This part brings propane at 25 mbar to the six taps of a cooktop, 19 kW in all, from an inlet at the rear. 3,000 a year.

Datum is the middle of the knob row, on the control panel's inner face. The taps are at 116, 232 and 348 mm to each side. Each has a saddle for 1/2 inch pipe (21.3 mm), 18 mm wide, that clamps round a pipe axis 59 mm behind the panel and 35 mm above the knobs. A 6 mm spigot enters the pipe from below, and the tap's rubber seal, 11 mm across, lies round it and presses on the pipe.

At the rear, a 50 mm nipple of the same pipe size lies 404 mm to the left at the same height. It starts 493 mm behind the panel. The right-hand end is closed by a bought socket cap that covers 10 mm of pipe. Three sheet-steel stands carry the pipe and are welded to it: one 174 mm to each side, and one under the run to the rear, 399 mm behind the panel. The box's walls are 451 mm to each side.

It must be gas-tight for life at about 90 °C.

The saddles and the nipple set the pipe size, so I use 1/2 inch steel pipe, 21.3 x 2.8 mm, in S235, which takes both the bend and the welds at its ends. One bend joins the run behind the panel to the run to the rear, so no elbow fitting can leak.

The bore is 15.7 mm. 19 kW of propane is about 0.2 litres a second, which flows at 1 m/s and costs next to no pressure, so the last tap gets the same 25 mbar as the first.

The bend has a radius of 35 mm. It starts 21 mm past the last tap's centre, so that saddle, 9 mm each way, still sits on straight pipe. At the right the pipe ends 32 mm past the outer tap, with room for the cap. Six 6.2 mm holes in the underside take the spigots. Zinc plating follows the welding.

The model, in OpenSCAD:

```openscad
// Manifold. The origin is on the floor, 803 mm below the brief's datum and 1 mm in front of it; x points right, y to the rear and z up.

$fn = 96;
eps = 0.01;

T = 1;  // thickness of the control panel
KNOB_Z = 803;
KNOB_PITCH = 116;
TAP_PIPE = 59;
TAP_RISE = 35;
TAP_SPIGOT = 6;
BURNERS = [
    ["Medium", -1, 1, -3],
    ["Large", -1, -1, -2],
    ["Medium", 0, 1, -1],
    ["Small", 0, -1, 1],
    ["Large", 1, 1, 2],
    ["Dual", 1, -1, 3]
];
PIPE_D = 21.3;
PIPE_WALL = 2.8;
PIPE_BEND = 35;
PIPE_Y = T + TAP_PIPE;
PIPE_Z = KNOB_Z + TAP_RISE;
PIPE_LEFT = -404;
PIPE_RIGHT = 380;
PIPE_BACK = 494;

TAP_SEATS = [for (burner = BURNERS) [burner[3] * KNOB_PITCH, PIPE_Y]];

// solid rod of diameter d along the pipe's centre line, longer by extra at both ends
module way(d, extra = 0) {
    bend_x = PIPE_LEFT + PIPE_BEND;
    bend_y = PIPE_Y + PIPE_BEND;

    translate([0, 0, PIPE_Z]) {
        translate([bend_x - eps, PIPE_Y, 0])
            rotate([0, 90, 0])
                cylinder(d = d, h = PIPE_RIGHT - bend_x + eps + extra);

        translate([bend_x, bend_y, 0])
            rotate([0, 0, 180])
                rotate_extrude(angle = 90)
                    translate([PIPE_BEND, 0])
                        circle(d = d);

        translate([PIPE_LEFT, bend_y - eps, 0])
            rotate([-90, 0, 0])
                cylinder(d = d, h = PIPE_BACK - bend_y + eps + extra);
    }
}

// a cap and a threaded nipple are welded on its ends
module manifold() {
    difference() {
        way(PIPE_D);
        way(PIPE_D - 2 * PIPE_WALL, extra = eps);
    }
}

module taps() {
    for (seat = TAP_SEATS)
        translate([seat[0], seat[1], PIPE_Z - PIPE_D])
            cylinder(d = TAP_SPIGOT + 0.2, h = PIPE_D);
}

difference() {
    manifold();
    taps();
}
```
